Background: a spraying drone lands on two skids, on concrete, stones and mud. Each end of each skid needs a soft foot, which makes 12,000 a year.

Datum: the skid's end, on its axis.

- The skid is a straight tube of 20 mm diameter, with an end plug of the same diameter that is fitted last.
- A leg fitting grips the skid from 222 mm inward. It reaches 13.5 mm below the axis and must stay off the ground when the craft stands on a flat surface.
- Each foot carries 61 N standing and 184 N in the hardest landing.
- It is pushed on by hand and replaced by the user, without glue.
- Water, mud and crop chemicals must not soak in.

Soft, light and cheap to replace: that is a length of closed-cell foam tube, cut from extruded stock. It needs no mould, and closed cells don't take up water.

The bore is 19.2 mm on a 20 mm skid. That 4% of stretch holds it without glue and still lets a hand push it on.

The outside is 34 mm, so the foam reaches 17 mm below the axis and leaves 3.5 mm under the leg fitting before it is squeezed. At 196 mm long it ends 26 mm short of the fitting. Standing, the round foam touches flat ground only along a strip. Squeezed by 1.5 mm, the strip is 2 x √(17² - 15.5²) = 14 mm wide, and 61 N over 196 x 14 mm is 0.022 MPa. Foam that takes about 0.04 MPa to squeeze by a quarter gives way by about that 1.5 mm, less than half of the 3.5 mm; a softer grade sinks deeper.

A landing presses three times as hard. The wall is 7.4 mm thick, and whether the fitting then touches depends on the foam's grade, so that has to be tested. The cut ends are plain and either end can go on first.

The model, in FreeCAD:

```python
"""Skid sleeve."""

import FreeCAD as App
import Part
from FreeCAD import Vector

TUBE_D = 20
FOAM_D = 34
FOAM_L = 196
FOAM_BORE = 0.96 * TUBE_D

sleeve = Part.makeCylinder(FOAM_D / 2, FOAM_L)
bore = Part.makeCylinder(FOAM_BORE / 2, FOAM_L)

result = sleeve.cut(bore)
Part.show(result)
```
